We need a plate that guides the inner end of a track's rear idler axle. It lies flat against the track frame's inner side.

With the rear road wheel's axle as datum (x forward, z up, mm), it is held by that M12 axle at 0, 0 and by an M10 bolt at 49, 104. The idler's M12 axle is at -169, 116. It must be able to move 15 back as the track stretches and 55 forward to free the track.

A cross member leaves the frame right here, filling x 38 to 78 and z 36 to 76. Reversing one track onto a kerb can push this end of the axle up with 1.8 kN. Expect mud and hosing.

The cross member lies between the two fixings, so a straight-sided plate can't reach the bolt. I stop the plate's front edge 8 mm behind the member and send an ear over the top, 8 mm above it, to the bolt hole.

The idler's axle runs in a slot 12.5 mm wide and 83 long, which covers the 70 mm of travel with 1 mm over. The strip above the slot takes the kerb load. It is at least 17 mm deep, and 1.8 kN at its middle gives about 90 MPa in 4 mm sheet, so S355 has plenty in hand.

The wheel's hole is 12.5 mm and the bolt's 11. The plate is a flat laser blank, tumbled and painted. It bolts on, so a bent one can be changed.

CAD program (FreeCAD, mm):

```python
"""Inner idler plate, drawn with x forward and y up; the rear road wheel's axle is at (-353, 106)."""

import math

import FreeCAD as App
import Part
from FreeCAD import Vector

BELT_T = 14
TREAD_H = 14
WHEEL_R, WHEEL_PITCH, WHEEL_COUNT, WHEEL_MID_X = 78, 184, 5, 15
WHEEL_Z = TREAD_H + BELT_T + WHEEL_R
WHEEL_XS = [WHEEL_MID_X + (k - WHEEL_COUNT // 2) * WHEEL_PITCH for k in range(WHEEL_COUNT)]
IDLER_X = -522
IDLER_Z = 222
AXLE_M = 12
AXLE_SLOT = 12.5
PLATE_T = 4
LOBE_Z = 78
INNER_BOLT = (-304, 210)
INNER_EAR = 20
IDLER_PLATE_TAIL = [(-382, 82, 60), (-512, 139, 60), (-576, 180, 25), (-574, 256, 20)]
TAKE_UP, SLACKEN = 15, 55  # back as the track stretches; forward until its guide lugs pass over the rims
MEMBER = 40
REAR_X = -295  # the middle of the frame's rear cross member, which is beside this plate
CLEAR = {3: 3.2, 4: 4.5, 6: 6.6, 8: 9, 10: 11, 12: 13}


def outline(corners):
    """A face through corners (x, y, radius)."""
    points = [Vector(x, y, 0) for x, y, radius in corners]
    arcs = []
    for i, (x, y, radius) in enumerate(corners):
        p = points[i]
        a = (points[i - 1] - p).normalize()
        b = (points[(i + 1) % len(points)] - p).normalize()
        half = a.getAngle(b) / 2
        reach = radius / math.tan(half)
        middle = p + (a + b).normalize() * (radius / math.sin(half) - radius)
        arcs.append((p + a * reach, middle, p + b * reach))
    edges = []
    for arc, following in zip(arcs, arcs[1:] + arcs[:1]):
        edges.append(Part.Arc(*arc).toShape())
        edges.append(Part.LineSegment(arc[2], following[0]).toShape())
    return Part.Face(Part.Wire(edges))


def slot(x_min, x_max, y, width):
    r = width / 2
    a, b = x_min + r, x_max - r
    return Part.Face(Part.Wire([
        Part.LineSegment(Vector(a, y - r, 0), Vector(b, y - r, 0)).toShape(),
        Part.Arc(Vector(b, y - r, 0), Vector(x_max, y, 0), Vector(b, y + r, 0)).toShape(),
        Part.LineSegment(Vector(b, y + r, 0), Vector(a, y + r, 0)).toShape(),
        Part.Arc(Vector(a, y + r, 0), Vector(x_min, y, 0), Vector(a, y - r, 0)).toShape(),
    ]))


def idler_plate(head, bolt):
    """A plate that carries the idler's axle in a slot, on the rear wheel's axle and one bolt."""
    plate = outline(IDLER_PLATE_TAIL + head).extrude(Vector(0, 0, PLATE_T))
    slot_end = IDLER_X + SLACKEN + AXLE_M / 2
    slot_length = SLACKEN + TAKE_UP + AXLE_M + 1
    plate = plate.cut(slot(slot_end - slot_length, slot_end, IDLER_Z, AXLE_SLOT).extrude(Vector(0, 0, PLATE_T)))
    plate = plate.cut(Part.makeCylinder(AXLE_SLOT / 2, PLATE_T, Vector(WHEEL_XS[0], WHEEL_Z, 0)))
    return plate.cut(Part.makeCylinder(CLEAR[10] / 2, PLATE_T, Vector(*bolt, 0)))


(x, z), front = INNER_BOLT, REAR_X - MEMBER / 2 - 8
ear = [(x + INNER_EAR, z + INNER_EAR, 12), (x + INNER_EAR, z - INNER_EAR, 12), (front, z - INNER_EAR, 6)]  # reaches over the rear cross member

result = idler_plate([*ear, (front, LOBE_Z, 10)], INNER_BOLT)
Part.show(result)
```
